Design the panel that closes the rear of a robot's cast base and carries its connections. Sizes are in mm, x from the middle, z up from the base's sole.

- Base: opening x ±92, z 24 to 130. M5 threads at x ±100, z 20, 77 and 134, and at x 0, z 16 and 138. The box behind is 224 wide, z 7 to 146.
- Two size 10 B sockets: cut-out 35 x 62, M4 screws on 32 x 83, 56 wide over the levers.
- A signal socket and an air elbow, both M14 x 1 with lock nuts; an M8 grease nipple.
- Inside: a 62 x 40 circuit board with holes on 54 x 32, a battery 73 x 18 over its ears with M4 screws 62 apart, and an M4 earth screw.

Fitters plug and unplug here by hand, in cardboard dust. Yearly need: 1,000.

Everything here is a hole in a flat face, so the panel is laser-cut S235 sheet, tapped in a jig and powder-coated. Before coating, the threads and standoff holes are plugged and a 12 mm spot round the earth screw is masked on the inner face, because powder clogs threads and insulates the earth terminal.

The thickness is 4 mm because the fittings screw straight into it: M4 gets 5.7 turns, and M14 x 1 gets four plus its lock nut. No loose nuts are needed behind the M4 screws, where a hand can't reach once the panel is on.

The two large sockets stand side by side at x −70 and −4. That 66 mm pitch leaves 10 mm between their levers. The earth screw sits between them, and the right half takes the rest: signal and air at z 115, the grease nipple below them at z 97, then the board and the battery, with 3 mm between these two. All of it passes through the base's opening.

At 214 x 134 mm the panel covers the opening and all eight screws. Four 4.2 mm holes take pressed-in standoffs for the board.

CAD program (build123d, mm):

```python
"""Connector plate, lying flat: y is the height above the base's sole, and z runs outward from the base's rear face."""

import math
from collections import namedtuple
from build123d import *

def top(z, x=0, y=0):
    return Plane((x, y, z), (1, 0, 0), (0, 0, 1))


def polar(radius, angle, x=0, y=0):
    return x + radius * math.cos(math.radians(angle)), y + radius * math.sin(math.radians(angle))


def grid(xs, ys, angle=0):
    return [polar(y, angle + 90, *polar(x, angle)) for x in xs for y in ys]


def corners(*points):
    """An outline is a ring of circles (x, y, r), anticlockwise, joined by tangents; r < 0 is hollow. This gives it from corners and their radii."""
    circles = []
    for k, (x, y, r) in enumerate(points):
        a, b = ((Vector(*p[:2]) - Vector(x, y)).normalized() for p in (points[k - 1], points[(k + 1) % len(points)]))
        centre = Vector(x, y) + (a + b) * (r / abs(a.cross(b).Z))
        circles.append((centre.X, centre.Y, math.copysign(r, b.cross(a).Z)))
    return circles


def oblong(x0, x1, y0, y1, r):
    return corners((x0, y0, r), (x1, y0, r), (x1, y1, r), (x0, y1, r))


def normals(outline):
    """The outward direction, in degrees, of the tangent that leaves each circle."""
    return [math.degrees(math.atan2(b[1] - a[1], b[0] - a[0]) - math.acos((a[2] - b[2]) / math.dist(a[:2], b[:2])))
            for a, b in zip(outline, outline[1:] + outline[:1])]


Cut = namedtuple("Cut", "name kind face size depth at", defaults=[[(0, 0)]])
LEAD_IN = 0.5
PITCH = {3: 0.5, 4: 0.7, 5: 0.8, 6: 1, 8: 1.25, 10: 1.5, 12: 1.75, 14: 1, 16: 2, 18: 1.5}
CLEAR = {3: 3.4, 4: 4.5, 5: 5.5, 6: 6.6, 8: 9, 10: 11, 12: 13.5, 16: 18}
PANEL_T = 4
PANEL_SCREWS = grid((-100, 100), (20, 77, 134)) + grid([0], (16, 138))


def sleeve(bore, d, z0, z1):
    return [(bore / 2, z0), (d / 2, z0), (d / 2, z1), (bore / 2, z1)]


CONNECTOR_PLATE = oblong(-107, 107, 10, 144, 6)
MAIN_SOCKETS, SOCKET_WINDOW, SOCKET_SCREWS = [(-70, 77), (-4, 77)], (35, 62), grid((-16, 16), (-41.5, 41.5))  # size 10 B
PANEL_SOCKET, PANEL_AIR, PANEL_GREASE, PANEL_EARTH = (40, 115), (76, 115), (56, 97), (-37, 110)
BOARD_AT = (54, 69)
BOARD_HOLES = grid((-27, 27), (-16, 16))
BATTERY_AT, BATTERY_SCREWS = (53, 37), [(-31, 0), (31, 0)]


def shifted(points, *origins):
    return [(x + x0, y + y0) for x0, y0 in origins for x, y in points]


CONNECTOR_PLATE_CUTS = [Cut("socket, battery and earth screws", "tap", top(PANEL_T), 4, PANEL_T + 2, shifted(SOCKET_SCREWS, *MAIN_SOCKETS) + shifted(BATTERY_SCREWS, BATTERY_AT) + [PANEL_EARTH]),
                        Cut("user socket and air inlet", "tap", top(PANEL_T), 14, PANEL_T + 3, [PANEL_SOCKET, PANEL_AIR]),
                        Cut("swivel grease inlet", "tap", top(PANEL_T), 8, PANEL_T + 3, [PANEL_GREASE]),
                        Cut("standoffs", "ream", top(PANEL_T), 4.2, PANEL_T + 1, shifted(BOARD_HOLES, BOARD_AT))]


def arcs(outline):
    """Each circle of an outline with the direction where its arc starts, and its sweep."""
    ways = normals(outline)
    return [(x, y, r, ways[k - 1], (ways[k] - ways[k - 1]) % math.copysign(360, r)) for k, (x, y, r) in enumerate(outline)]


def sketch(outline, inset=0):
    spans = [[polar(r - inset, start + sweep * f, x, y) for f in (0, 0.5, 1)] for x, y, r, start, sweep in arcs(outline)]
    with BuildSketch() as flat:
        with BuildLine():
            for k, span in enumerate(spans):
                Line(spans[k - 1][2], span[0])
                ThreePointArc(*span)
        make_face()
    return flat.face()


def blended(points):
    """Lines and arcs through points (u, v), or (u, v, radius) where the corner is blended."""
    edges, here = [], Vector(*points[0])
    for before, point, after in zip(points, points[1:], points[2:] + [None]):
        corner = Vector(*point[:2])
        if len(point) == 2:
            edges.append(Edge.make_line(here, corner))
            here = corner
            continue
        a, b = ((Vector(*p[:2]) - corner).normalized() for p in (before, after))
        reach = point[2] / math.tan(math.radians(a.get_angle(b)) / 2)
        edges += [Edge.make_line(here, corner + a * reach), Edge.make_tangent_arc(corner + a * reach, -a, corner + b * reach)]
        here = corner + b * reach
    return edges


def drum(points, plane=Plane.XY):
    """A body of revolution about a plane's normal, through points (r, z) or (r, z, blend radius)."""
    return plane * Solid.revolve(Plane.XZ * Face(Wire(blended(points + points[:1]))), 360, Axis.Z)


def places(face, points):
    return [face.location * Pos(*point) for point in points]


def pilot_drill(cut):
    """Diameter and full depth of the drill that makes a hole, or goes before its tap or reamer."""
    if cut.kind == "tap":
        return round(cut.size - PITCH[cut.size], 1), cut.depth + 2 * PITCH[cut.size]
    return (round(cut.size - 0.2, 1) if cut.size < 13 else math.floor(cut.size) - 0.25, cut.depth + 1) if cut.kind == "ream" else (cut.size, cut.depth)


def hole_profile(cut):
    r = cut.size / 2
    if cut.kind == "spot":
        return sleeve(0, cut.size, 0, cut.depth)
    if cut.kind == "bore":
        return sleeve(0, cut.size, -cut.depth, 0)
    if cut.kind == "seat":
        return [(0, -cut.depth), (r, -cut.depth), (r, -LEAD_IN), (r + LEAD_IN, 0), (0, 0)]
    d, depth = pilot_drill(cut)
    step = [] if cut.kind == "drill" else [(d / 2, -cut.depth), (r, -cut.depth)]
    return [(0, -depth - 0.3 * d), (d / 2, -depth), *step, (r, 0), (0, 0)]


def machine(cuts):
    for cut in cuts:
        if cut.kind in ("face", "pocket"):
            extrude(cut.face * sketch(cut.size), cut.depth, cut.face.z_dir, mode=Mode.SUBTRACT)
        elif cut.kind == "slot":
            extrude(cut.face * sketch(cut.size), cut.depth, -cut.face.z_dir, mode=Mode.SUBTRACT)
        else:
            add([place * drum(hole_profile(cut)) for place in places(cut.face, cut.at)], mode=Mode.SUBTRACT)


def pierce(d, points):
    with Locations(*points):
        Hole(d / 2)


with BuildPart() as plate:
    extrude(sketch(CONNECTOR_PLATE), PANEL_T)
    with BuildSketch(), Locations(*MAIN_SOCKETS):
        RectangleRounded(*SOCKET_WINDOW, 3)
    extrude(amount=PANEL_T, mode=Mode.SUBTRACT)
    pierce(CLEAR[5], PANEL_SCREWS)
    machine(CONNECTOR_PLATE_CUTS)

result = plate.part
```
